A refrigerator without a drain dries its own melt water in a tray on the machine deck. Datum: a point on the deck midway between two 18 mm holes, which lie at x = ±160.

- Water drips at (0, −55) and (−120, 30) from valves 95 mm above the deck.
- A 16 mm overflow tube goes down through each deck hole. It is fixed to the tray, and its top is 30 mm above the deck.
- A hot 6 mm copper pipe comes in from above and lies in the water. Its centreline runs between x = ±210 and from y = −70 to 60, with its underside 3 mm above the deck.
- Free room is x = −350 to 255, y = −100 to 110.

It should hold 2 litres before it overflows, about three days' water. It is always warm and wet, and must lift out once the pipe is off. We make 80 a year.

Standing warm water calls for stainless 304. The sheet is 0.6 mm thick, which also leaves 2.4 mm under the hot pipe for water to reach all round it.

The tray is a folded pan, 480 × 180 mm and 40 mm high. That surrounds the pipe's loop with 16 mm or more to spare and catches both drips. Up to the overflows it holds 478.8 × 178.8 × 29.4 mm = 2.5 litres, and the rim stands 10 mm higher, so water leaves by the tubes before it can spill.

Two 16.2 mm holes at x = ±160 take the overflow tubes, which are welded in. As these drop through the deck's holes, they also keep the tray in place, and it needs no screws.

Laser cutting, four folds and welded corners make it watertight without a press tool.

The part in CadQuery (millimetres):

```python
"""Drip tray."""

import math

import cadquery as cq

CORNER_GAP = 0.2  # between folded flanges, welded shut
LINER_T = 0.6
DRAIN_D = 16
TRAY = (480, 180, 40)
OVERFLOW_PITCH = 320
SIDES = (-1, 1)

OVERFLOWS = [(i * OVERFLOW_PITCH / 2, 0) for i in SIDES]


def leg_end(length, depth, t):
    """The end of a flange's leg, from the bend outward, cut back to meet its neighbour."""
    root, full = length / 2 - 2 * t, length / 2 - t - CORNER_GAP
    return [(root, 2 * t), (full, 2 * t + full - root), (full, depth)]


def flange(end, t):
    """A bend of inside radius t along x, and its leg, which rises on y = 0 between two ends."""
    k = math.sqrt(0.5)
    bend = (
        cq.Workplane("YZ")
        .moveTo(0, 2 * t)
        .threePointArc((2 * t * (1 - k), 2 * t * (1 - k)), (2 * t, 0))
        .lineTo(2 * t, t)
        .threePointArc((t * (2 - k), t * (2 - k)), (t, 2 * t))
        .close()
        .extrude(end[0][0], both=True)
    )
    leg = (
        cq.Workplane("XZ")
        .polyline(end + [(-s, z) for s, z in reversed(end)])
        .close()
        .extrude(-t)
    )
    return bend.union(leg)


def pan(w, h, t, depth):
    """A folded pan with its face on z = 0."""
    part = cq.Workplane("XY").rect(w - 4 * t, h - 4 * t).extrude(t)
    for i in range(4):
        length, across = (w, h) if i % 2 == 0 else (h, w)
        side = (
            flange(leg_end(length, depth, t), t)
            .translate((0, -across / 2, 0))
            .rotate((0, 0, 0), (0, 0, 1), 90 * i)
        )
        part = part.union(side)
    return part


part = pan(*TRAY[:2], LINER_T, TRAY[2])
d = DRAIN_D + 0.2
reach = 12

drains = (
    cq.Workplane("XY")
    .pushPoints(OVERFLOWS)
    .circle(d / 2)
    .extrude(reach / 2, both=True)
)

result = part.cut(drains)
```
